Each side panel of a cleaning robot pulls off by hand for service. Six magnets hold it, and this piece is what each magnet grips.

- It is bonded to the inside of the panel, which is 4 mm ABS.
- The panel lies flush in its opening, with a 2 mm gap to the neighbouring panels, which are 4 mm thick too.
- Behind the panel, 0.1 mm away, lies a 3 mm inner frame with a 20 mm hole at each catch.
- A 25 mm disc magnet is glued behind the hole. Its adhesive bed takes up a few tenths of a millimetre.
- The piece must find the hole when the panel is offered up roughly, and then carry the panel's weight, about 4 N each.
- Damp air. 2,400 a year.

The magnet needs iron, and 2,400 small round pieces a year suit a bar lathe. Free-cutting steel gives short chips, and each piece is parted straight from the bar. Zinc plating keeps the damp off.

The height is 3.25 mm: the 3.1 mm to the back of the inner frame, plus a little that the magnet's glue takes up, so that steel meets magnet with no air gap.

The base is 18 mm across, 1 mm clear all round in the 20 mm hole, and gives the glue 250 mm². A rim 0.5 mm high rests on the hole's edge and carries the panel. Above it a cone narrows to 13 mm, so it enters the hole from up to 3.5 mm off centre. The panel itself may be only 2 mm out of place: its edge is already 0.85 mm into the opening when the cone reaches the hole, and further out it would land on its neighbour first. The flat 13 mm top is the face that the magnet holds.

The part in build123d (millimetres):

```python
"""Catch stud. Bonded to a side panel at z = 0; its cone finds the inner frame's hole, where the magnet takes it."""

import math
from build123d import *

CATCH_HOLE = 20
CATCH_H = 3.25


def outline(points):
    """A face through corners (u, v) or (u, v, radius)."""
    spots, runs, edges = [Vector(p[0], p[1]) for p in points], [], []
    for k, p in enumerate(spots):
        if len(points[k]) < 3:
            runs.append((p, None, p))
            continue
        a, b = (spots[k - 1] - p).normalized(), (spots[(k + 1) % len(spots)] - p).normalized()
        half, r = math.radians(a.get_angle(b)) / 2, points[k][2]
        runs.append((p + a * (r / math.tan(half)), p + (a + b).normalized() * (r / math.sin(half) - r), p + b * (r / math.tan(half))))
    for k, (first, middle, last) in enumerate(runs):
        if (first - runs[k - 1][2]).length > 1e-6:
            edges.append(Edge.make_line(runs[k - 1][2], first))
        if middle is not None:
            edges.append(Edge.make_three_point_arc(first, middle, last))
    face = Face(Wire(edges))
    return face if face.normal_at().Z > 0 else outline(points[::-1])


def turned(points):
    """A body of revolution about z through (radius, z) or (radius, z, corner radius)."""
    return Solid.revolve(Plane.XZ * outline(points), 360, Axis.Z)


r = CATCH_HOLE / 2 - 1
with BuildPart() as p:
    add(turned([(0, 0), (r, 0), (r, 0.5), (r - 2.5, CATCH_H), (0, CATCH_H)]))

result = p.part
```
